This wall closes the back of a furnace's working bay, to the right of the vertical slide, and keeps hands out of the wiring behind. It gets warm and is wiped clean. 30 a year.

Datum: x from the machine's centre plane, y backward from the front face of the cross rail under the wall, z up from that rail's top.

- Slide: reaches x = 66.
- Fork plate at the foot: reaches x = 80, with screw heads to z = 18.
- Upright: inner face x = 240, y -115 to -55, top z = 755; takes M6 anywhere on the line y = -70.
- Cross rail: takes M6 on the line y = 15.
- Portal bracket and rail: fill the corner at the upright from z = 617 up, y -115 to -55.
- Drag chain bracket: M4 at x = 174, z = 452 and 468.
- Guard posts: M4 at x = 124, z = 380 and 460.
- Cable glands: M16 at (185, 385), M20 at (152, 370).

The wall carries only a light cable chain and its guard, so it can be thin sheet; its folds supply the stiffness. I choose 1 mm stainless 304, laser-cut, folded and passivated. It stands warmth and wiping without a coat that could chip.

The main face runs from x = 68, 2 mm clear of the slide, to the upright. There it folds forward 82 mm, which gives a flange for three M6 screws at z = 70, 310 and 550. At the bottom a foot, 140 mm wide, folds back 25 mm onto the rail and takes one M6 screw.

Two notches clear the neighbours. One removes the lower inner corner to x = 82 and z = 22, round the fork plate and its screws. The other cuts the flange back to y = -54 from z = 615 up, round the portal's bracket and rail.

The chain's 4.5 mm holes and the gland holes of 16.2 and 20.2 mm are cut in the same laser pass.

The model, in FreeCAD:

```python
"""Right wall."""

import math
import FreeCAD as App
import Part
from FreeCAD import Vector

RIGHT, LEFT, FRONT, UP = (Vector(*v) for v in ((1, 0, 0), (-1, 0, 0), (0, -1, 0), (0, 0, 1)))
SIDES = (-1, 1)
PROFILE = 60
SLOT_OFF = 15
HALF_W = 300
INNER_X = HALF_W - PROFILE
MID_TOP = 930
PORTAL_TOP = 1685
PORTAL_Z = PORTAL_TOP - PROFILE
UPRIGHT_Y = 95
CROSS_Y = 210
UPRIGHT_BACK = UPRIGHT_Y + PROFILE
ANGLE_LEG = 78
WALL_T = 1
WALL_RETURN_Y = 128
WALL_SCREW_Y = UPRIGHT_BACK - SLOT_OFF
UPPER_WALL_SCREWS = (1000, 1240, 1480)
WALL_FOOT_X = 160
LIFT_X = 66
CHAIN_X = 124
CHAIN_R = 28
CHAIN_H = 14
CHAIN_END_Z = 1390
GUARD_SCREWS = (1310, 1390)
CHAIN_GLANDS = {"heater": Vector(185, CROSS_Y, 1315), "couple": Vector(CHAIN_X + CHAIN_R, CROSS_Y, 1300)}
GLAND_SIZES = {"heater": 16, "couple": 20}
CLEAR = {3: 3.4, 4: 4.5, 5: 5.5, 6: 6.6}


def block(xs, ys, zs):
    """A box between two values on each axis."""
    return Part.makeBox(xs[1] - xs[0], ys[1] - ys[0], zs[1] - zs[0], Vector(xs[0], ys[0], zs[0]))


def drill(shape, d, points, way, depth):
    return shape.cut([Part.makeCylinder(d / 2, depth, p, way) for p in points])


def folded(start, corner, end, t):
    """The section of a sheet with one square bend: the outer face follows the points, and the metal lies inside the bend."""
    u = (start - corner).normalize()
    v = (end - corner).normalize()
    centre = corner + (u + v) * (2 * t)
    to_bend = (u + v) * (-math.sqrt(0.5))
    outer = [centre - v * (2 * t), centre + to_bend * (2 * t), centre - u * (2 * t)]
    inner = [centre - u * t, centre + to_bend * t, centre - v * t]
    edges = [
        Part.LineSegment(start, outer[0]),
        Part.Arc(*outer),
        Part.LineSegment(outer[2], end),
        Part.LineSegment(end, end + u * t),
        Part.LineSegment(end + u * t, inner[0]),
        Part.Arc(*inner),
        Part.LineSegment(inner[2], start + v * t),
        Part.LineSegment(start + v * t, start),
    ]
    return Part.Face(Part.Wire([e.toShape() for e in edges]))


def upper_wall():
    high = PORTAL_TOP - MID_TOP - 1
    section = folded(Vector(INNER_X, WALL_RETURN_Y - CROSS_Y, 4), Vector(INNER_X, 0, 4), Vector(LIFT_X + 2, 0, 4), WALL_T)
    wall = section.extrude(UP * (high - 4))
    x = WALL_FOOT_X - 70
    foot = folded(Vector(x, -WALL_T, 4), Vector(x, -WALL_T, 0), Vector(x, 25, 0), WALL_T).extrude(RIGHT * 140)
    wall = wall.fuse(foot).removeSplitter()
    wall = wall.cut(block((0, 82), (-2, 1), (0, 22)))  # clears the tube fork
    wall = wall.cut(block((INNER_X - 2, INNER_X), (-100, UPRIGHT_BACK + 1 - CROSS_Y), (PORTAL_Z - ANGLE_LEG - 2 - MID_TOP, high)))  # clears the portal's bracket
    wall = drill(wall, CLEAR[6], [Vector(INNER_X, WALL_SCREW_Y - CROSS_Y, z - MID_TOP) for z in UPPER_WALL_SCREWS], LEFT, WALL_T)
    return drill(wall, CLEAR[6], [Vector(WALL_FOOT_X, SLOT_OFF, 0)], UP, WALL_T)


holes = [(CHAIN_X, z) for z in GUARD_SCREWS] + [(CHAIN_X + CHAIN_R + CHAIN_H / 2 + 15, CHAIN_END_Z + s * 8) for s in SIDES]
wall = upper_wall()
wall = drill(wall, CLEAR[4], [Vector(x, 0, z - MID_TOP) for x, z in holes], FRONT, WALL_T)  # for the drag chain
for name, gland in CHAIN_GLANDS.items():
    wall = drill(wall, GLAND_SIZES[name] + 0.2, [gland - Vector(0, CROSS_Y, MID_TOP)], FRONT, WALL_T)

result = wall.removeSplitter()
Part.show(result)
```
